All supplies of a floor-standing robot enter through one panel on the back of its base, which has a milled face with a 184 x 126 mm opening and, from its centre, M5 threads at (±100, ±70), (0, ±70) and (±100, 0). The panel carries two rectangular connectors (flange 43 x 93 mm, cutout 35 x 65, four M4 on 32 x 83), an M12x1 air fitting 17 mm across flats, an earth screw, a post for the harness clip with two M5 threads in its foot, 14 mm apart, and a 70 x 100 mm button board on four self-clinching standoffs for 4.2 mm holes, 60 x 90 apart. The buttons and lamp, within 34 x 71 mm, must be reached from outside under a 76 x 104 mm lid held by four M4 on 62 x 56; dust and spray reach the panel, and 300 are needed a year.

Everything bolts to this plate, and nobody can hold a nut behind it once it is on the base. So the plate itself is tapped, and that sets its thickness: 4 mm of S235 gives an M4 nearly six turns and the M12x1 fitting four. It is laser cut, then drilled and tapped in a jig, and powder coated. For the coat, the threads and the standoffs' holes are plugged, and a spot of 12 mm round the earth screw is masked on the inside: the earth terminal must sit on bare metal.

At 216 x 156 mm it overlaps the opening by 15 to 16 mm, enough for the gasket and the M5 screws.

The connectors stand side by side on the right, 52 mm apart, with 9 mm between their flanges. Board and lid share a centre 50 mm to the left, which leaves 6.5 mm from the lid to the next connector's flange. A 48 x 76 mm window shows all buttons and the lamp, and still leaves a rim under the lid for its gasket and screws.

The air fitting sits below the lid, clear of it and away from the connectors' levers. The earth screw is tapped from the inside.

The part in build123d (millimetres):

```python
"""Connector panel."""

import math
from typing import NamedTuple
from build123d import *

X, Y, Z = Vector(1, 0, 0), Vector(0, 1, 0), Vector(0, 0, 1)
DRAFT = 1.5
LEAD = 0.8  # lead-in of bores in castings
PITCH = {3: 0.5, 4: 0.7, 5: 0.8, 6: 1, 8: 1.25, 10: 1.5, 12: 1.75, 16: 2}
CLEAR = {3: 3.4, 4: 4.5, 5: 5.5, 6: 6.6, 8: 9, 10: 11, 16: 18}


def at(origin, axis=Z, turn=0):
    """A place whose z points along axis."""
    return Plane(origin, x_dir=Y if abs(axis.X) > 0.9 else X, z_dir=axis).location * Rot(0, 0, turn)


def corners(x, y, z=0):
    return [Vector(a * x, b * y, z) for a, b in ((1, 1), (-1, 1), (-1, -1), (1, -1))]


def block(x0, x1, y0, y1, r):
    """The four corner circles of a rounded rectangle."""
    return [(x1 - r, y1 - r, r), (x0 + r, y1 - r, r), (x0 + r, y0 + r, r), (x1 - r, y0 + r, r)]


def tangents(circles, grow=0):
    """For each circle of an anticlockwise outline: where the outline meets it, its middle there, and where it leaves. One of negative radius dents it."""
    ways = [math.atan2(b[1] - a[1], b[0] - a[0]) - math.acos((a[2] - b[2]) / math.dist(a[:2], b[:2])) for a, b in zip(circles, circles[1:] + circles[:1])]
    arcs = []
    for (x, y, r), first, last in zip(circles, ways[-1:] + ways[:-1], ways):
        turns = (first, first + ((last - first) % math.tau - math.tau * (r < 0)) / 2, last)
        arcs.append([(x + (r + grow) * math.cos(t), y + (r + grow) * math.sin(t)) for t in turns])
    return arcs


def outline(circles, grow=0):
    """The face that a band round these circles encloses."""
    with BuildSketch() as face:
        if len(circles) == 1:
            with Locations(circles[0][:2]):
                Circle(circles[0][2] + grow)
        else:
            arcs = tangents(circles, grow)
            with BuildLine():
                for arc, following in zip(arcs, arcs[1:] + arcs[:1]):
                    ThreePointArc(*arc)
                    Line(arc[-1], following[0])
            make_face()
    return face.sketch.face()


def slab(circles, plane, above, below=0, draft=DRAFT, edge=0, grow=0):
    """An outline drawn on the parting plane and extruded to both sides with draft; edge rounds its far ends."""
    face = plane * outline(circles, grow)
    with BuildPart() as solid:
        for way, length in ((1, above), (-1, below)):
            if length:
                end = plane.offset(way * length) * outline(circles, grow - length * math.tan(math.radians(draft)))
                loft([face, end], ruled=True) if draft else extrude(face, length, dir=plane.z_dir * way)
        if edge:
            ends = solid.faces().filter_by(plane).sort_by(Axis(plane.origin, plane.z_dir))
            fillet([e for f, length in ((ends[-1], above), (ends[0], below)) if length for e in f.edges()], edge)
    return solid.part


def spun(points, place=Location()):
    """A profile of (radius, z) or (radius, z, corner radius), revolved about the z of place."""
    with BuildSketch(Plane.XZ) as section:
        Polygon(*[p[:2] for p in points], align=None)
        for r, z, corner in [p for p in points if len(p) == 3]:
            fillet(section.vertices().sort_by_distance((r, z, 0))[0], corner)
    with BuildPart() as solid:
        revolve(section.sketch, Axis.Z)
    return place * solid.part


class Cut(NamedTuple):
    """Machined features of one kind and size. spots lie on the finished face, axis points out of it."""

    kind: str
    axis: Vector
    spots: list
    d: float | tuple
    depth: float
    above: float = 0  # metal that stands over the face and goes too
    cored: float = 0  # the hole that is there before
    pitch: float = 0
    drilled: float = 0  # depth of a tap's core hole

    def places(self, lift=0):
        return [at(Vector(p) + self.axis * lift, self.axis) for p in self.spots]


def drilled(axis, spots, d, depth, above=0):
    return Cut("drill", axis, spots, d, depth, above)


def tapped(axis, spots, m, depth, above=0, pitch=0, core=0):
    pitch = pitch or PITCH[m]
    return Cut("tap", axis, spots, m, depth, above, 0, pitch, core or depth + 3 * pitch)


def cutter(cut):
    """What one feature takes away."""
    if cut.kind == "face":
        return slab(block(-cut.d[0] / 2, cut.d[0] / 2, -cut.d[1] / 2, cut.d[1] / 2, 10), Plane.XY, cut.above, draft=0)
    r, top = cut.d / 2, cut.above
    side = [(r, top), (r, -cut.depth), (0, -cut.depth)]
    if cut.kind == "bore":
        side = [(r + LEAD, top)] * bool(top) + [(r + LEAD, 0), (r, -LEAD), *side[1:]]
    if cut.kind == "tap" and cut.drilled > cut.depth:
        side[2:] = [(r - cut.pitch / 2, -cut.depth), (r - cut.pitch / 2, -cut.drilled), (0, -cut.drilled)]
    return spun([(0, top), *side])


def machine(cuts):
    """Takes the features from the part that is being built."""
    for cut in cuts.values():
        if cut.kind == "slot":
            start, end = cut.spots
            ends = [(x, 0, cut.d / 2) for x in (0, (end - start).length)]
            add(slab(ends, Plane(start, x_dir=end - start, z_dir=cut.axis), 0, cut.depth, draft=0), mode=Mode.SUBTRACT)
        else:
            tool = cutter(cut)
            add([place * tool for place in cut.places()], mode=Mode.SUBTRACT)


PANEL = (216, 156)
PANEL_T = 4
PANEL_SCREWS = [(x, y) for x in (-100, 0, 100) for y in (-70, 70)] + [(-100, 0), (100, 0)]
CONNECTORS, CONNECTOR_HOLE, CONNECTOR_SCREWS = [(68, 8), (16, 8)], (35, 65), (16, 41.5)  # size 10B rectangular connectors: power, signal
AIR_INLET, PANEL_EARTH = (-50, -54), (82, -52)  # the air enters under the service lid, clear of the connectors' levers
BOARD_AT = (-50, 10)
BOARD_HOLES = (30, 45)
WINDOW = (48, 76)
LID_SCREWS = (31, 28)
POST_AT = (4, -48)
POST_FIXINGS = [(POST_AT[0] + x, POST_AT[1]) for x in (-7, 7)]
PANEL_CUTS = {
    "connector screws": tapped(Z, [p + Vector(*c, PANEL_T) for c in CONNECTORS for p in corners(*CONNECTOR_SCREWS)], 4, PANEL_T + 1.5),
    "lid screws": tapped(Z, [p + Vector(*BOARD_AT, PANEL_T) for p in corners(*LID_SCREWS)], 4, PANEL_T + 1.5),
    "standoff holes": drilled(Z, [p + Vector(*BOARD_AT, PANEL_T) for p in corners(*BOARD_HOLES)], 4.2, PANEL_T + 1),
    "post screws": drilled(Z, [(*p, PANEL_T) for p in POST_FIXINGS], CLEAR[5], PANEL_T + 1),
    "earth screw": tapped(-Z, [(*PANEL_EARTH, 0)], 4, PANEL_T + 1.5),
    "air inlet": tapped(Z, [(*AIR_INLET, PANEL_T)], 12, PANEL_T + 2, pitch=1)}


def panel_outline(*windows):
    with BuildSketch() as flat:
        RectangleRounded(*PANEL, 6)
        with Locations(*PANEL_SCREWS):
            Circle(CLEAR[5] / 2, mode=Mode.SUBTRACT)
        for centre, size in windows:
            with Locations(centre):
                RectangleRounded(*size, 3, mode=Mode.SUBTRACT)
    return flat.sketch


with BuildPart() as panel:
    extrude(panel_outline((BOARD_AT, WINDOW), *[(c, CONNECTOR_HOLE) for c in CONNECTORS]), PANEL_T)
    machine(PANEL_CUTS)

result = panel.part
```
